In a robot's elbow, a motor and the shaft that it drives lie 105 mm apart and must turn at the same speed. A free-running gear bridges them.

What it meets:
- Two gears of 33 teeth, module 1.5, 20° pressure angle, on opposite sides, each 52.5 mm away. It therefore has 37 teeth. Both are 14 mm wide.
- Two ball bearings, 12 × 28 × 8 mm, on a fixed stud, with a 2 mm ring between their inner rings. One bearing's outer face is flush with the front of the teeth; the pair extends 18 mm back from there.

What it bears:
- 28 N from each neighbour, both in the same direction, at about 2,700 rpm and in either sense.
- A load that stands still while the gear turns, so the outer rings tend to creep in their seats.
- Splashed oil.

One per robot, 400 robots a year.

Creep of the outer rings is the main risk, because each point of the seat passes under the load once a turn. So both seats are 0.016 mm under the bearings' 28 mm, a light press. That takes up clearance, and the bearings are ordered as C3.

Between the seats stands a 25 mm land, 2 mm wide, which matches the ring between the inner rings. Both bearings press home against it, and the set is located without circlips.

The teeth are 12 mm wide, 1 mm inside their neighbours on each side, so they always carry over their full width. The bearings need 18 mm, and the other 6 mm is a 40 mm hub with 6 mm of wall. Under the tooth roots nearly 12 mm remains, so the press fit does not distort the teeth noticeably.

I make it of 16MnCr5, turned and hobbed, case-hardened for wear, with the seats ground.

The model, in FreeCAD:

```python
"""Bend idler. z runs forward along its axis, and the front of the teeth lies at z = 100."""

import math
import FreeCAD as App
import Part
from FreeCAD import Vector

Z = Vector(0, 0, 1)
M7 = 0.016  # off the bore for an outer ring that turns against its load
PRESSURE_ANGLE, BACKLASH = 20, 0.08


def polar(radius, degrees, z):
    angle = math.radians(degrees)
    return Vector(radius * math.cos(angle), radius * math.sin(angle), z)


def turned(start, outside, bore, chamfer=0.5):
    """A turned shape along z: outside and bore as runs of (diameter, up to z) from start. Outer corners are chamfered."""
    def run(steps):
        begins = [start] + [z for _, z in steps]
        return [p for (d, z), z0 in zip(steps, begins) for p in (Vector(d / 2, 0, z0), Vector(d / 2, 0, z))]

    sharp, points = run(outside) + run(bore)[::-1], []
    for a, b, c in zip(sharp[-1:] + sharp, sharp, sharp[1:] + sharp[:1]):
        convex = (b - a).cross(c - b).y < 0
        points += [b + (p - b).normalize() * chamfer for p in (a, c)] if convex else [b]
    section = Part.Face(Part.makePolygon(points + points[:1]))
    return section.revolve(Vector(0, 0, 0), Z, 360)


def half_tooth(module, teeth, radius):
    """Half the angle of an involute tooth at a radius, in degrees."""
    pitch = module * teeth / 2
    rolls = [math.acos(min(1, pitch * math.cos(math.radians(PRESSURE_ANGLE)) / r)) for r in (pitch, radius)]
    at_pitch, here = [math.tan(a) - a for a in rolls]
    return math.degrees((math.pi * module / 2 - BACKLASH) / (2 * pitch) + at_pitch - here)


def tooth_outline(module, teeth, z):
    """The outline of a spur gear's teeth, at height z. A tooth points along +X."""
    pitch, edges = module * teeth / 2, []
    root, tip = pitch - 1.25 * module, pitch + 1.05 * module
    foot = max(root, pitch * math.cos(math.radians(PRESSURE_ANGLE)))
    middle = (2 * foot + tip) / 3

    def point(k, side, r):
        return polar(r, 360 * k / teeth + side * half_tooth(module, teeth, r), z)

    def line(a, b):
        return Part.LineSegment(a, b).toShape()

    for k in range(teeth):
        if foot > root:
            edges.append(line(point(k, -1, root), point(k, -1, foot)))
        edges.append(Part.Arc(*[point(k, -1, r) for r in (foot, middle, tip)]).toShape())
        edges.append(line(point(k, -1, tip), point(k, 1, tip)))
        edges.append(Part.Arc(*[point(k, 1, r) for r in (tip, middle, foot)]).toShape())
        if foot > root:
            edges.append(line(point(k, 1, foot), point(k, 1, root)))
        edges.append(line(point(k, 1, root), point(k + 1, -1, root)))
    return Part.Face(Part.Wire(edges))


SHIM = 2

ROLL_MODULE = 1.5
ROLL_WIDTH = 12
BEND_IDLER_TEETH = 37
BEND_BEARING = (12, 28, 8)
BEND_GEAR_X = 100
BEND_IDLER_X = BEND_GEAR_X - 2 * BEND_BEARING[2] - SHIM
BEND_IDLER = turned(BEND_IDLER_X, [(40, BEND_GEAR_X - ROLL_WIDTH), (ROLL_MODULE * (BEND_IDLER_TEETH + 2), BEND_GEAR_X)],
                    [(BEND_BEARING[1] - M7, BEND_IDLER_X + BEND_BEARING[2]), (25, BEND_GEAR_X - BEND_BEARING[2]), (BEND_BEARING[1] - M7, BEND_GEAR_X)])

# half a tooth's turn puts the seam of the blank in a gap
blank = BEND_IDLER.rotated(Vector(0, 0, 0), Z, 180 / BEND_IDLER_TEETH)
length = BEND_GEAR_X - BEND_IDLER_X
toothed = tooth_outline(ROLL_MODULE, BEND_IDLER_TEETH, BEND_IDLER_X - 1).extrude(Z * (length + 2))

result = blank.common(toothed)
Part.show(result)
```
